When a detachable wing slides onto its aircraft, a 9.95 mm pin behind the spar enters the fuselage side and stops the wing from twisting. The pin pushes up or down with as much as 3 kN at failure load.

Measured aft from the nose, the pin sits at 1,330 mm, and the wing may be refitted 15 mm forward or aft. Two frames, with front faces at 1,282 and 1,398 mm, leave 110 mm clear between them. The skin just outside leans in by 1.5°, while the pin rises outward at 4°. One fitting per side is needed, 60 a year, and a single piece should serve both sides.

A flat bar let into both frames, lying against the skin, takes the pin at any of its three positions. It is 6061-T6, 24 × 4 mm, sawn to 126 mm, reamed in a jig and anodised.

With the pin near mid-span the bar bends with 3,000 × 110 / 4 = 82.5 N m. On 355 mm³ at a hole that is 232 MPa, just under yield, even if the skin helps with nothing. The broad face gives about 2,600 mm² of glue to the skin, or 1.2 MPa, and this bond spares the frames' notches. The pin presses its hole with 75 MPa.

The holes are 10.1 mm and slant 2.5° from square to the face, the difference between pin and skin. There are five, 15 mm apart and symmetric about the middle, so the bar turns end for end on the other side.

The model, in build123d:

```python
"""Wing stay. Let into two frames, it takes the wing's incidence pin in one of its holes, which slant 2.5° from square to its face, the dihedral less the skin's lean; it is turned end for end on the left.
The origin is the bar's middle, 1345 aft of the nose; on the right side x points aft, y down and z outward."""

import math
from build123d import *

SIDES = (1, -1)  # right, left
BOND = 0.1
THICK_PLY = 9
HULL_END = 1725
HULL_HALF = 143
SEAM = 432
WALL = 2
DRAFT = 1.5
LEAN = math.tan(math.radians(DRAFT))
FRAME_X = (250, 780, 1040, 1282, 1398, HULL_END - THICK_PLY)
RAIL_PITCH = 15
STAY = (24, 4)
STAY_HOLE = 10.1
WING_X, WING_Z, DIHEDRAL = 1068, 562, 4
ROOT = (HULL_HALF - LEAN * (WING_Z - SEAM)) / (math.cos(math.radians(DIHEDRAL)) + LEAN * math.sin(math.radians(DIHEDRAL)))
INCIDENCE = (262, 13)


def on_side(side, x, z, depth=0):
    """On the upper shell's flat side, z out of it."""
    return Plane((x, side * (HULL_HALF - LEAN * (z - SEAM)), z), x_dir=(1, 0, 0), z_dir=(0, side, LEAN)).location * Pos(0, 0, -depth)


WING = {s: Pos(WING_X, 0, WING_Z) * Rot(s * DIHEDRAL, 0, 0) for s in SIDES}
INCIDENCE_AT = {s: WING[s] * Pos(INCIDENCE[0], s * ROOT, INCIDENCE[1]) * Rot(-90 * s, 0, 0) for s in SIDES}  # on the fuselage's side, z outward along the pin
STAY_AT = {s: on_side(s, INCIDENCE_AT[s].position.X, INCIDENCE_AT[s].position.Z, WALL + BOND) for s in SIDES}
STAY_MID = STAY_AT[1].position.X + RAIL_PITCH
STAY_L = 2 * (STAY_MID - FRAME_X[3])
STAY_ON = {s: on_side(s, STAY_MID, STAY_AT[s].position.Z, WALL + BOND + STAY[1] / 2) * Rot(0, 0, 90 - 90 * s) for s in SIDES}
STAY_PINS = [Pos(k * RAIL_PITCH, 0, 0) * STAY_ON[1].inverse() * INCIDENCE_AT[1] for k in range(-1, 4)]

with BuildPart() as part:
    Box(STAY_L, *STAY)
    with Locations(*STAY_PINS):
        Cylinder(STAY_HOLE / 2, 20, mode=Mode.SUBTRACT)

result = part.part
```
